Under a robot's deck, four magnets travel to a row of sample wells to hold beads, then withdraw. One part carries them.

- Datum: centre of the downward-facing carriage it hangs from; x towards the wells, y along the travel, z down.
- Carriage threads: M3 at x ±7.5, y ±5 mm, 3.4 mm deep.
- An 8 mm lead screw runs along y at x 0, z 16. Its nut has a flange that seats at y 36, with M3 screws at x ±8, and a 10.2 mm barrel that stands 1.5 mm past this seat. It pushes with up to 30 N.
- At the end of the 81 mm travel, four wells stand at y ±9 and ±27. Their lowest 10 mm lies between z 5 and 15.
- The wells' holder has its face at x 22 and must not be touched.
- Magnets: discs, 10 mm across, 3 mm thick.
- Room: x down to -20, z to 40.
- 300 a year.

Carriage, nut and magnets all have to keep their places relative to each other, so one solid block joins them. It is milled from 6061-T6, which the magnets do not pull on, and anodised. It measures 33.5 × 72 × 27.5 mm.

Four pockets, 10.1 mm across and 3 mm deep, take the magnets flush with the side. They are 18 mm apart like the wells and centred at z 10, level with the lowest 10 mm, where the last liquid stands. The side lies at x 21.5, so the magnets pass the holder 0.5 mm clear.

A 10.5 mm bore runs the full 72 mm: the end of the nut's barrel is centred in its mouth, and the screw passes through as the block travels.

Four 3.4 mm holes go up through the whole height, so M3×30 screws reach 2.5 mm into the carriage without bottoming. They pass the bore with 0.55 mm of metal between, the tightest place in the part.

The model, in OpenSCAD:

```openscad
// Magnet carrier.
// Origin on the lead screw's axis, 16 mm below the carriage's face.
// x and y are the brief's, but z points up: z here is 16 less the brief's z.

$fn = 96;
eps = 0.01;

STRIP_PITCH = 18;
RAIL_9_TOTAL = 10;
RAIL_9_HOLES = [10, 15];  // along and across the travel
STAND = 26;
M3 = 3;
M3_PITCH = 0.5;
M3_CLEARANCE = 3.4;

X_SIDES = [-12, 21.5];
Y_SIDES = [-36, 36];
Z_SIDES = [-11.5, STAND - RAIL_9_TOTAL];

NUT_SEAT_D = 10.5;
NUT_SCREW_X = 8;
NUT_SCREW_L = 10;
NUT_FLANGE = 3.5;
MAGNET_D = 10.1;
MAGNET_T = 3;
MAGNET_Z = 6;
CARRIER_SCREW_L = 30;

// A block between two x, two y and two z.
module slab(x, y, z) {
    translate([x[0], y[0], z[0]])
        cube([x[1] - x[0], y[1] - y[0], z[1] - z[0]]);
}

// A hole down from the origin.
module bore(d, depth) {
    translate([0, 0, -depth])
        cylinder(d = d, h = depth + eps);
}

difference() {
    slab(X_SIDES, Y_SIDES, Z_SIDES);

    // lead screw and nut seat
    translate([0, Y_SIDES[1], 0])
        rotate([-90, 0, 0])
            bore(NUT_SEAT_D, Y_SIDES[1] - Y_SIDES[0] + eps);

    // magnets
    for (k = [0 : 3])
        translate([X_SIDES[1], STRIP_PITCH * (k - 1.5), MAGNET_Z])
            rotate([0, 90, 0])
                bore(MAGNET_D, MAGNET_T);

    // carrier screws, up into the carriage
    for (x = [-1, 1], y = [-1, 1])
        translate([x * RAIL_9_HOLES[1] / 2, y * RAIL_9_HOLES[0] / 2, Z_SIDES[0]])
            rotate([180, 0, 0])
                bore(M3_CLEARANCE, CARRIER_SCREW_L);

    // magnet nut screws, tapped
    for (s = [-1, 1])
        translate([s * NUT_SCREW_X, Y_SIDES[1] + NUT_FLANGE, 0])
            rotate([-90, 0, 0])
                bore(M3, NUT_SCREW_L + 4 * M3_PITCH);
}
```
